- A hanging load must be free to lean 15° in any direction under a trolley. This part joins the trolley's eye to the load's eye.
- Upper eye: 20 mm thick, Ø20 hole, at most 20 mm from hole centre to lower edge.
- Lower eye: 20 mm thick, at right angles to the upper one, 16 mm from hole centre to top. A Ø44 flange lies 21 mm below its hole centre.
- Both are held by bolts with a Ø20 shank, plain for 39 mm; the nut tightens on the shank's shoulder and must not pinch this part.
- Headroom is short, so the holes should be as close as strength allows.
- Weight carried: 2,845 N.
- Needed: 200 a year.

Two forks back to back, turned 90° to each other, give both leaning axes in one piece. I mill it from 38.1 mm square S355 bar. That size is under the bolts' 39 mm shank, so the nuts can't clamp the forks.

Each slot is 20.5 mm wide for a 20 mm eye, which leaves cheeks 8.8 mm thick. The slots reach 24 mm past the hole centres and clear the upper eye by 4 mm. The fork ends are round, with a 19 mm radius, so at any lean they clear the flange, 21 mm from the hole, by 2 mm.

With the holes 56 mm apart, 8 mm of solid metal remains between the slots. Half the load on a 14.65 mm arm bends it to about 51 MPa in straight pull. The pin holes are reamed to 20.03 mm in a jig, which sets their right angle.

The part in build123d (millimetres):

```python
"""Cross link. Two forks at right angles: the upper takes the trolley's eye, 20 wide, and the lower the load's."""

import math
from build123d import *

POINT = 0.3  # a drill's point, in diameters
FORK_W = 38.1
FORK_GAP = 20.5
PIN_D = 20
LINK_PITCH, LINK_SLOT = 56, 24  # the cross link
X, Y, Z = Vector(1, 0, 0), Vector(0, 1, 0), Vector(0, 0, 1)
UP = (Align.CENTER, Align.CENTER, Align.MIN)
CUT = Mode.SUBTRACT


def at(origin, z=Z, x=None):
    return Plane(origin=origin, z_dir=z, x_dir=x).location


def spot(place, *point):
    return (place * Pos(*point)).position


def way(place, direction):
    return spot(place, *direction) - place.position


def half_section(points):
    """The outline (radius, z) of a turned piece."""
    with BuildSketch(Plane.XZ) as section:
        Polygon(*points, align=None)
    return section.sketch


def peg(d, start, along, long, mode=Mode.ADD):
    with Locations(Plane(origin=start, z_dir=along)):
        Cylinder(d / 2, long, align=UP, mode=mode)


def hole(start, along, d, depth, **more):
    """One row of a drilling list; depth is that of the full diameter."""
    return {"at": tuple(start), "along": tuple(along), "d": d, "depth": depth, **more}


def reamed(start, along, d, depth):
    return hole(start, along, math.floor(2 * d - 0.8) / 2 if d > 13 else round(d - 0.2, 1), depth, ream=d)


def drill(holes):
    for h in holes:
        r, tip = h.get("ream", h["d"]) / 2, POINT * h["d"]
        mouth = [(h["countersink"] / 2, 0), (r, h["countersink"] / 2 - r)] if "countersink" in h else [(r, 0)]
        bit = [(0, 0), *mouth, (r, h["depth"]), (0, h["depth"] + tip)]
        with BuildPart(mode=Mode.PRIVATE) as cutter:
            revolve(half_section(bit), Axis.Z)
        add(at(h["at"], h["along"]) * cutter.part, mode=CUT)
        if "tap" in h:
            peg(h["tap"], h["at"], h["along"], h["tap_depth"], CUT)


def link_holes():
    return [reamed((0, -FORK_W / 2, 0), Y, PIN_D + 0.03, FORK_W), reamed((-FORK_W / 2, 0, -LINK_PITCH), X, PIN_D + 0.03, FORK_W)]


with BuildPart() as piece:
    with Locations((0, 0, -LINK_PITCH)):
        Box(FORK_W, FORK_W, LINK_PITCH, align=UP)
    for end in (Pos(0, 0, 0), Pos(0, 0, -LINK_PITCH) * Rot(180, 0, 90)):
        peg(FORK_W, spot(end, 0, -FORK_W / 2, 0), way(end, Y), FORK_W)
        with Locations(end * Pos(0, 0, -LINK_SLOT)):
            Box(FORK_W, FORK_GAP, LINK_SLOT + FORK_W, align=UP, mode=CUT)
    drill(link_holes())

result = piece.part
```
